Second of four reductions in a steering servo, this gear sits right above the motor. Heights are from its underside, in mm.
- Runs on a fixed 1.5 pin. The pin's support stands inside the gear's space: 6.8 across up to 2.6, then 3.2 across up to 4.35, where it carries the gear.
- Driven by a 10-tooth pinion, module 0.3, shift +0.35, 9 away, from -0.25 to 2.0.
- Drives a 27-tooth wheel, module 0.5, shift +0.2, 9 away on the same axis as that pinion, from 6.9 to 9.9. Below that wheel is a toothed hub 8.1 across, from 2.05.
- Both mates are PA6-GF30; all teeth 20°.
- Cover boss at 10.05.
- 78 mN m at stall, 392 rpm.
- 50,000 pieces a year.

The pin's support is in the way of an ordinary hub, so the gear becomes a bell over it. The hollow is 7.4 mm across and 4.4 deep, and the gear rests on the support's top with 0.05 to spare. This lets the 50-tooth wheel, 1.8 thick, sit low enough to meet its pinion.

Outside, the bell is 8.9 mm at its top and about 0.9 thick, and passes the neighbour's toothed hub by about 0.4. It ends at 6.65, just under the wheel that it drives.

From there up is the 8-tooth output pinion. At stall it carries about 78 / 2.06 = 38 N, so it has module 0.5, a shift of +0.35 and 0.78 mm of plastic under the roots.

PBT-GF30 runs well against the PA6 on both sides. The gear is moulded in one piece and its bore reamed to 1.53, giving 5.4 mm of bearing on the pin.

The part in FreeCAD (millimetres):

```python
"""Second gear."""

import FreeCAD as App
import Part
from FreeCAD import Vector
from math import acos, cos, pi, radians, sin, tan

DRAFT = 1
LEAD_IN = 0.3
EDGE_BREAK = 0.1
ROOT_R = 0.4
PRESSURE_ANGLE, FAST_BACKLASH, SLOW_BACKLASH = 20, 0.08, 0.04  # the slow stages set the lost motion at the horn
WHEEL_2 = (0.3, 50, -0.35, 0.9, FAST_BACKLASH)
PINION_2 = (0.5, 8, 0.35, 0.95, SLOW_BACKLASH)
WHEEL_1_FACE, WHEEL_2_FACE, WHEEL_3_FACE, OUTPUT_FACE = 1, 1.8, 3, 4.6
GEAR_GAP = 0.25
Z_GEAR_1 = 22.25
Z_GEAR_2 = Z_GEAR_1 + WHEEL_1_FACE + GEAR_GAP
Z_GEAR_3 = Z_OUTPUT = Z_GEAR_2 + WHEEL_2_FACE + GEAR_GAP
GEAR_3_H = OUTPUT_FACE + GEAR_GAP + WHEEL_3_FACE
GEAR_2_H, BELL_H = Z_GEAR_3 + GEAR_3_H - Z_GEAR_2, Z_OUTPUT + OUTPUT_FACE - Z_GEAR_2
BELL_D, BELL_BORE, BELL_DEPTH = 8.9, 7.4, 4.4
GEAR_BORE = 1.53
PIN_LEAD_IN = 0.1
FLIP = App.Placement(Vector(0, 0, 0), App.Rotation(Vector(1, 0, 0), 180))


def revolved(*corners, rounded=()):
    """A round body about z from the (radius, z) corners of its section, some of them rounded."""
    points = [Vector(r, 0, z) for r, z in corners]
    count = len(points)
    arrive, leave, arcs = list(points), list(points), {}
    for k in rounded:
        corner = points[k]
        back = (points[k - 1] - corner).normalize()
        ahead = (points[(k + 1) % count] - corner).normalize()
        half = back.getAngle(ahead) / 2
        arrive[k] = corner + back * (ROOT_R / tan(half))
        leave[k] = corner + ahead * (ROOT_R / tan(half))
        middle = corner + (back + ahead).normalize() * (ROOT_R / sin(half) - ROOT_R)
        arcs[k] = Part.Arc(arrive[k], middle, leave[k]).toShape()
    edges = []
    for k in range(count):
        if k in arcs:
            edges.append(arcs[k])
        edges.append(Part.LineSegment(leave[k], arrive[(k + 1) % count]).toShape())
    section = Part.Face(Part.Wire(edges))
    return section.revolve(Vector(0, 0, 0), Vector(0, 0, 1), 360)


def bore(d, depth, lead_in=LEAD_IN, taper=0, round_floor=False):
    """A hole from z = 0 downward with a chamfered mouth."""
    r = d / 2
    return revolved((0, 0), (0, -depth), (r - depth * tan(radians(taper)), -depth), (r, -lead_in), (r + lead_in, 0), rounded=[2] * round_floor)


def peg(d, height, lead_in=LEAD_IN, taper=0, round_root=False):
    """A stud from z = 0 upward with a chamfered tip."""
    r, foot = d / 2, d / 2 + height * tan(radians(taper))
    tip = (r, height - lead_in), (r - lead_in, height), (0, height)
    if round_root:
        return revolved((0, -EDGE_BREAK), (foot + 2 * ROOT_R, -EDGE_BREAK), (foot + 2 * ROOT_R, 0), (foot, 0), *tip, rounded=[3])
    return revolved((0, 0), (foot, 0), *tip)


def polar(r, angle, z=0):
    return Vector(r * cos(angle), r * sin(angle), z)


def tip_radius(gear):
    module, teeth, shift, addendum, _ = gear
    return module * (teeth / 2 + shift + addendum)


def toothing(gear, z=0):
    """An involute spur outline with full round roots at height z, with a tooth on +x."""
    module, teeth, shift, _, thinning = gear
    alpha, pitch = radians(PRESSURE_ANGLE), 2 * pi / teeth
    base, root, tip = module * teeth / 2 * cos(alpha), module * (teeth / 2 - 1.25 + shift), tip_radius(gear)
    involute = lambda a: tan(a) - a
    half = lambda r: (pi / 2 + 2 * shift * tan(alpha) - thinning) / teeth + involute(alpha) - involute(acos(base / r))
    foot = max(base, root)
    for _ in range(8):  # the flank ends where the root's round is tangent to it
        gap = pitch / 2 - half(foot)
        bottom = foot * (cos(gap) - sin(gap) * tan(pi / 4 - (acos(base / foot) + gap) / 2))
        foot = max(base, foot + root - bottom)
    flank = (foot, (foot + tip) / 2, tip)
    outline = []
    for k in range(teeth):
        a = k * pitch
        outline += [
            Part.Arc(*[polar(r, a - half(r), z) for r in flank]),
            Part.Arc(polar(tip, a - half(tip), z), polar(tip, a, z), polar(tip, a + half(tip), z)),
            Part.Arc(*[polar(r, a + half(r), z) for r in reversed(flank)]),
            Part.Arc(polar(foot, a + half(foot), z), polar(root, a + pitch / 2, z), polar(foot, a + pitch - half(foot), z)),
        ]
    return Part.Face(Part.Wire([arc.toShape() for arc in outline]))


def pin_bore(length):
    """A gear's bore from z = 0 up, with a lead-in at its lower end."""
    r = GEAR_BORE / 2
    return revolved((0, 0), (r + PIN_LEAD_IN, 0), (r, PIN_LEAD_IN), (r, length), (0, length))


wheel = toothing(WHEEL_2).extrude(Vector(0, 0, WHEEL_2_FACE))
bell = peg(BELL_D, BELL_H - WHEEL_2_FACE, taper=DRAFT, round_root=True).translated(Vector(0, 0, WHEEL_2_FACE))
pinion = toothing(PINION_2, BELL_H).extrude(Vector(0, 0, GEAR_2_H - BELL_H))

gear = wheel.fuse(bell).removeSplitter()
gear = gear.fuse(pinion).removeSplitter()
gear = gear.cut(bore(BELL_BORE, BELL_DEPTH, taper=2 * DRAFT, round_floor=True).transformed(FLIP.toMatrix()))
gear = gear.cut(pin_bore(GEAR_2_H - BELL_DEPTH).translated(Vector(0, 0, BELL_DEPTH)))

result = gear
Part.show(result)
```
